This pulley turns motor torque into belt pull on a linear axis.

- Belt: HTD 5M, 20 mm wide. One turn must move it 75 mm.
- Datum: the belt's mid-plane. Each side is alike.
- Guide flanges: separate rings of 15.05 mm bore, from 10.5 to 12.1 mm out.
- Bearings: 15 mm bore, 7 wide, from 12.1 to 19.1 mm out. The inner rings turn with the pulley and need a light press fit.
- Shaft: 10 mm steel, with an 18 mm long knurl centred on the datum. It enters from one end.
- Pulley, flanges and bearings are joined on the bench, then slid through a 28 mm bore.
- Load: 2.0 N·m, reversing, and 200 N of belt pull across the axle.
- 600 a year.

At 5 mm pitch, 75 mm a turn means 15 teeth and an outside diameter of 22.7 mm, which passes the 28 mm bore. Toothed 6061 bar can be bought in this form, so I saw it to length, bore it and turn the journals. No tooth is cut.

The teeth stay 21 mm wide, 1 mm more than the belt, and their end faces seat the flanges. Both journals are 15.01 mm in diameter and end flush with the bearings, 38.2 mm over all.

The shaft's knurl must bite without spoiling the bearing fits. The bore is therefore 9.98 mm only under the teeth, where 4.2 mm of metal remains below the grooves. Through the journals it opens to 10.5 mm. Shaft and knurl pass there without touching, and the 2.25 mm journal walls keep their size when the shaft is pressed in.

CAD program (FreeCAD, mm):

```python
"""Drive pulley. The idler, reamed for its shaft under the teeth."""

import math
import FreeCAD as App
import Part
from FreeCAD import Vector

DRILL_POINT = 0.3               # of the diameter, at 118 degrees
LEAD_IN = 0.5
MODULE_W = 45
BEARING_BORE = 15
RING_GROOVE_W = 1.3
RING_LAND = 2.1
BEARING_OUT = MODULE_W / 2 - RING_LAND - RING_GROOVE_W
BELT_PITCH = 5
BELT_CORD = 0.57
TEETH = 15
LEAD = TEETH * BELT_PITCH
PITCH_R = LEAD / (2 * math.pi)
PULLEY_R = PITCH_R - BELT_CORD
PULLEY_W = 21
GROOVE_DEPTH, GROOVE_D, GROOVE_TIP_R = 2.16, 3.12, 0.48     # HTD 5M
PULLEY_FLANK = 15
GROOVE_R = PULLEY_R - GROOVE_DEPTH + GROOVE_D / 2
JOURNAL_D, JOURNAL_END = BEARING_BORE + 0.01, BEARING_OUT
STUB_D = 10
PULLEY_BORE = STUB_D - 0.02
JOURNAL_BORE = STUB_D + 0.5     # shaft and knurl pass clear through the journals, which keep their size
SIDES = (-1, 1)


def bored(d, depth, origin, way):
    return Part.makeCylinder(d / 2, depth, origin, way)


def drilled(d, depth, origin, way):
    point = Part.makeCone(d / 2, 0, DRILL_POINT * d, origin + way * depth, way)
    return bored(d, depth, origin, way).fuse(point)


def lead_in(d, origin, way, size=LEAD_IN):
    return Part.makeCone(d / 2 + size, d / 2, size, origin, way)


def groove(flank):
    """The outline of the room for one HTD tooth, open toward +x, with its round tips and the land after it."""
    slope, r = math.radians(flank), GROOVE_D / 2
    along = Vector(math.cos(slope), math.sin(slope), 0)
    across = Vector(-math.sin(slope), math.cos(slope), 0)
    foot = Vector(GROOVE_R, 0, 0) + across * r

    # the tip's round touches the flank and the outside of the pulley
    tip_r = PULLEY_R - GROOVE_TIP_R
    h = r + GROOVE_TIP_R - GROOVE_R * math.sin(slope)
    centre = across * h + along * math.sqrt(tip_r ** 2 - h ** 2)
    outward = centre * (1 / tip_r)
    mouth = centre - across * GROOVE_TIP_R
    tip = outward * PULLEY_R
    middle = outward - across
    middle.normalize()
    middle = centre + middle * GROOVE_TIP_R

    def other(p):
        return Vector(p.x, -p.y, 0)

    half = math.pi / TEETH
    end = 2 * half - math.atan2(tip.y, tip.x)
    land_middle = Vector(math.cos(half), math.sin(half), 0) * PULLEY_R
    land_end = Vector(math.cos(end), math.sin(end), 0) * PULLEY_R
    curves = [
        Part.Arc(other(tip), other(middle), other(mouth)),
        Part.LineSegment(other(mouth), other(foot)),
        Part.Arc(other(foot), Vector(GROOVE_R - r, 0, 0), foot),
        Part.LineSegment(foot, mouth),
        Part.Arc(mouth, middle, tip),
        Part.Arc(tip, land_middle, land_end),
    ]
    return [c.toShape() for c in curves]


def pulley_section():
    room = groove(PULLEY_FLANK)
    edges = [e.rotated(Vector(0, 0, 0), Vector(0, 0, 1), i * 360 / TEETH)
             for i in range(TEETH) for e in room]
    return Part.Face(Part.Wire(edges))


def make_idler_pulley():
    """A length of HTD 5M pulley bar, with a journal turned at each end."""
    journal = Part.makeCylinder(JOURNAL_D / 2, 2 * JOURNAL_END, Vector(0, 0, -JOURNAL_END))
    journal = journal.makeChamfer(LEAD_IN, [e for e in journal.Edges if isinstance(e.Curve, Part.Circle)])
    section = pulley_section().translated(Vector(0, 0, -PULLEY_W / 2))
    return journal.fuse(section.extrude(Vector(0, 0, PULLEY_W))).removeSplitter()


idler = make_idler_pulley()
pulley = idler.cut(bored(PULLEY_BORE, 2 * JOURNAL_END, Vector(0, 0, -JOURNAL_END), Vector(0, 0, 1)))
for side in SIDES:
    origin, way = Vector(0, 0, side * JOURNAL_END), Vector(0, 0, -side)
    pulley = pulley.cut(drilled(JOURNAL_BORE, JOURNAL_END - PULLEY_W / 2, origin, way))
    pulley = pulley.cut(lead_in(PULLEY_BORE, origin, way))

result = pulley.removeSplitter()
Part.show(result)
```
